An opening in the lower skin of a drone's left wing gives access to the steering servo, and its edge needs a firm seat for the cover. The skin is only 0.38 mm thick and slightly curved. The opening measures 146 x 96 mm with 8 mm corners. From its middle, the cover's four M3 screws stand at ±66 and ±41 mm. The cover is 2.4 mm thick, fills the opening and must lie flush with the skin. It carries the 0.56 kg servo, whose pushrod pulls and pushes along the short side with up to 333 N, just over 20 mm below the skin and 55 mm from the opening's middle, toward the wing's root. The cover comes off for service many times over the years, in salt air and rain. Annual quantity: 12.

Thin skin cannot hold threads, so a stiff ring goes inside it and takes the screws. It laps the skin by 8 mm all round for bonding, and reaches 12 mm into the opening as a ledge. The ledge is set back by the cover's thickness, so the cover ends flush.

The rod's 333 N is about 83 N of shear on each screw, were it shared equally. But the rod runs 55 mm off the middle, and that twist of 18 N m brings the two screws nearest to it to about 137 N. Its lever to the skin adds under 50 N of pull on two of the four. M3 threads in heat-set inserts bear that and survive repeated opening, which threads in plastic would not.

The ring is nearly 10 mm deep, which gives the inserts their length and stiffens the cut edge. Its outer face follows the wing's curve.

That curved face and the stepped ledge come free when it is laser-sintered in PA12, with no tool for twelve a year.

The model, in build123d:

```python
"""Left servo frame, as it stands in the aircraft: x runs out along the left wing, y aft from the nose, z up from the floor.

The opening's middle is near x 2306, y 2683, z 512; its long side runs outboard and 30 degrees aft of x.
"""

import math
from bisect import bisect
from functools import cache
from build123d import *

CHORD_Z = 545  # the wings' chord plane above the floor
ROOT_X = 700
TIP_X = 3020
ROOT_LE, ROOT_CHORD, LE_SWEEP, TE_SWEEP = 1125, 1105, 36.5, 26.7
WEDGE, STRAIGHT, NOSE_POWER, FOIL_PEAK, CAMBER = 0.1, 0.66, 2.2, 0.6, 0.11  # a section of 12 %, a wedge from 66 % of the chord on
REFLEX, REFLEX_X, REFLEX_BLEND = 7, 1450, 48  # behind the rear spar the wing turns up by this angle, from nothing at the root to all of it at this station, over this length
LINES = [  # x, leading edge, trailing edge, aerofoil above and below, hump above and below
    (0, -10, 3160, 178, 192, 174, 105),
    (100, 42, 3112, 170, 182, 160, 101),
    (200, 172, 2945, 150, 156, 126, 92),
    (275, 295, 2700, 131, 130, 90, 76),
    (350, 440, 2420, 113, 106, 47, 48),
    (425, 600, 2282, 99, 89, 17, 20),
    (500, 765, 2228, 87, 78, 4, 5),
    (575, 930, 2206, 78, 72, 0, 0),
    (650, 1068, 2210, 71, 69, 0, 0)]
WATERLINE = [(-20, 496), (200, 511), (600, 533), (1000, 544), (1100, CHORD_Z)]  # y and z of the parting between the skins
HUMP_LENGTH, HUMP_PEAK, HUMP_EDGE = 2100, 0.29, 0.003
BOND = 0.12
NOSE_GAP = 0.2
UPPER, LOWER = 1, -1
MAIN_SPAR, REAR_SPAR = 0.33, 0.67
SPARS = {"main": (MAIN_SPAR, 0.335, 0.37, 1.52, 4), "rear": (REAR_SPAR, 0.666, 0.638, 0.91, 2.5)}  # web, flange root and edge along the chord, thickness, bend radius
ELEVON_X = 1600
ELEVON_SPAN = 1360
HINGE_BACK = 50
HORN_AT = ELEVON_SPAN / 2
SERVO_AHEAD = 150
SERVO_BAY = (96, 146)
COVER_T = 2
Z = Vector(0, 0, 1)


def tan(degrees):
    return math.tan(math.radians(degrees))


def batten(rows, start=None, end=None):
    """A fair curve through (x, value) rows with the given end slopes; it runs on straight past the last row."""
    xs, ys = zip(*rows)
    steps = [b - a for a, b in zip(xs, xs[1:])]
    rates = [(b - a) / h for a, b, h in zip(ys, ys[1:], steps)]
    slopes = [rates[0] if start is None else start, *rates[1:], rates[-1] if end is None else end]
    for _ in range(40):
        for i in range(1, len(xs) - 1):
            a, b = steps[i - 1], steps[i]
            slopes[i] = (3 * (rates[i - 1] * b + rates[i] * a) - b * slopes[i - 1] - a * slopes[i + 1]) / (2 * (a + b))

    def value(x):
        if x >= xs[-1]:
            return ys[-1] + slopes[-1] * (x - xs[-1])
        i = max(bisect(xs, x) - 1, 0)
        t = (x - xs[i]) / steps[i]
        return (1 - t) ** 2 * ((1 + 2 * t) * ys[i] + t * steps[i] * slopes[i]) + t * t * ((3 - 2 * t) * ys[i + 1] + (t - 1) * steps[i] * slopes[i + 1])
    return value


ROOT_HEIGHT, TAPER = WEDGE * FOIL_PEAK * ROOT_CHORD, tan(TE_SWEEP) - tan(LE_SWEEP)
ROOT_LINE = (ROOT_X, ROOT_LE, ROOT_LE + ROOT_CHORD, ROOT_HEIGHT, ROOT_HEIGHT, 0, 0)
WING_SLOPES = (tan(LE_SWEEP), tan(TE_SWEEP), WEDGE * FOIL_PEAK * TAPER, WEDGE * FOIL_PEAK * TAPER, 0, 0)
BATTENS = [batten([(row[0], row[k + 1]) for row in (*LINES, ROOT_LINE)], 0, slope) for k, slope in enumerate(WING_SLOPES)]
waterline = batten(WATERLINE, None, 0)


def reflex(x, aft):
    """How far the wing has turned up, at a distance behind its rear spar."""
    grown, aft = min(max((abs(x) - ROOT_X) / (REFLEX_X - ROOT_X), 0), 1), max(aft, 0)
    return tan(REFLEX) * grown ** 3 * (10 - 15 * grown + 6 * grown ** 2) * (aft ** 2 / (2 * REFLEX_BLEND) if aft < REFLEX_BLEND else aft - REFLEX_BLEND / 2)


def mould(x, s, side):
    """The inside of the skin at station x and chord fraction s."""
    le, te, above, below, hump_above, hump_below = (line(abs(x)) for line in BATTENS)
    y, fore = le + s * (te - le), max(1 - s / STRAIGHT, 0)
    q = min(max(te - y, 0) / HUMP_LENGTH, 1)
    foil = (1 - s) * math.sqrt(1 - fore ** NOSE_POWER) / FOIL_PEAK
    hump = (math.sqrt(q + HUMP_EDGE) - math.sqrt(HUMP_EDGE)) * (1 - q) ** 2 / (HUMP_PEAK - math.sqrt(HUMP_EDGE) / 2)
    height = foil * above + hump * max(hump_above, 0) if side == UPPER else foil * below + hump * max(hump_below, 0)
    return Vector(x, y, waterline(y) + CAMBER * (te - le) * s * fore ** 2 + reflex(x, (s - REAR_SPAR) * (te - le)) + side * height)


def normal(x, s, side):
    step = 0.0002
    along = mould(x, min(s + step, 1), side) - mould(x, max(s - step, 0), side)
    return (mould(x + 1, s, side) - mould(x - 1, s, side)).cross(along).normalized() * side


def skin_point(x, s, side, out=0.0, plate=0.0):
    """The point in station x that lies `out` outside the mould line; a rib `plate` thick keeps that distance with both its edges."""
    n = normal(x, s, side)
    y = BATTENS[0](abs(x))
    way = Vector(0, n.Y * (1 - s), n.Z) if s else Vector(0, -1, waterline(y - 1) - waterline(y))  # the rims are trimmed along the parting in front and upright behind
    return mould(x, s, side) + Z * (side * NOSE_GAP / 2 * (not s)) + way * ((out - abs(n.X) * plate / 2) / way.dot(n))


def chord_steps(count, first=0.0, last=1.0):
    """Chord fractions, closer together at the ends."""
    return [first + (last - first) * (1 - math.cos(0.95 * math.pi * k / count)) / (1 - math.cos(0.95 * math.pi)) for k in range(count + 1)]


def spline(points):
    return Edge.make_spline(points, parameters=list(range(len(points))))


def closed(*runs):
    """A closed wire of curves and corner points, joined by straight lines."""
    ends = [(run @ 0, run @ 1) if isinstance(run, Edge) else (Vector(run), Vector(run)) for run in runs]
    edges = []
    for run, (_, a), (b, _) in zip(runs, ends, ends[1:] + ends[:1]):
        edges += [run] * isinstance(run, Edge) + ([Edge.make_line(a, b)] if (b - a).length > 1e-4 else [])
    return Wire(edges)


def shell(xs, steps, side, inner, outer):
    """The layer between two distances from the mould line."""
    return Solid.make_loft([closed(spline([skin_point(x, s, side, inner) for s in steps]), spline([skin_point(x, s, side, outer) for s in steps[::-1]])) for x in xs], len(xs) == 2)


def grid(a, b):
    return [(x, y) for x in (-a / 2, a / 2) for y in (-b / 2, b / 2)]


def rod(at, way, d, length):
    return Solid.make_cylinder(d / 2, length, Plane(origin=at, z_dir=way))


def spar_way(which):
    """A spar's direction in plan."""
    return Vector(1, tan(LE_SWEEP) + SPARS[which][0] * TAPER, 0).normalized()


def web_y(which, x):
    return mould(x, SPARS[which][0], UPPER).Y


HINGE_WAY = spar_way("rear")
HINGE_AFT = Z.cross(HINGE_WAY)
HINGE_Z = CHORD_Z + reflex(TIP_X, HINGE_BACK / HINGE_AFT.Y)
HINGE_START = Vector(ELEVON_X, web_y("rear", ELEVON_X) + HINGE_BACK / HINGE_AFT.Y, HINGE_Z)
SERVO_MIDDLE = HORN_AT + SERVO_BAY[1] / 2 - 24  # along the hinge
COVER_BOLTS = [(a - SERVO_AHEAD, SERVO_MIDDLE + b) for a, b in grid(SERVO_BAY[0] - 14, SERVO_BAY[1] - 14)]
HINGE_PLAN = Plane(origin=(HINGE_START.X, HINGE_START.Y, 0), x_dir=HINGE_WAY, z_dir=Z)  # x along the hinge, y aft


def in_plan(aft, along, z=0.0):
    return HINGE_PLAN.from_local_coords((along, aft, z))


@cache
def servo_bay(grow):
    with BuildSketch(HINGE_PLAN) as outline:
        with Locations((SERVO_MIDDLE, -SERVO_AHEAD)):
            RectangleRounded(SERVO_BAY[1] + 2 * grow, SERVO_BAY[0] + 2 * grow, max(8 + grow, 2))
    return outline.sketch


def bay_layer(inner, outer):
    return shell([2150, 2480], chord_steps(12, 0.3, REAR_SPAR), LOWER, inner, outer)


hand = 1

layer, rebate = bay_layer(-10, -BOND), bay_layer(-COVER_T - 0.1, 2)
outside, opening, inside = servo_bay(8), servo_bay(0), servo_bay(-12)
with BuildPart() as frame:
    add(layer)
    extrude(outside, CHORD_Z, dir=Z, mode=Mode.INTERSECT)
    extrude(inside, CHORD_Z, dir=Z, mode=Mode.SUBTRACT)
    with BuildPart(mode=Mode.SUBTRACT):
        add(rebate)
        extrude(opening, CHORD_Z, dir=Z, mode=Mode.INTERSECT)
    add([rod(in_plan(*p), Z, 4, CHORD_Z) for p in COVER_BOLTS], mode=Mode.SUBTRACT)  # heat-set inserts M3
    if hand < 0:
        mirror(about=Plane.YZ, mode=Mode.REPLACE)

result = frame.part
```
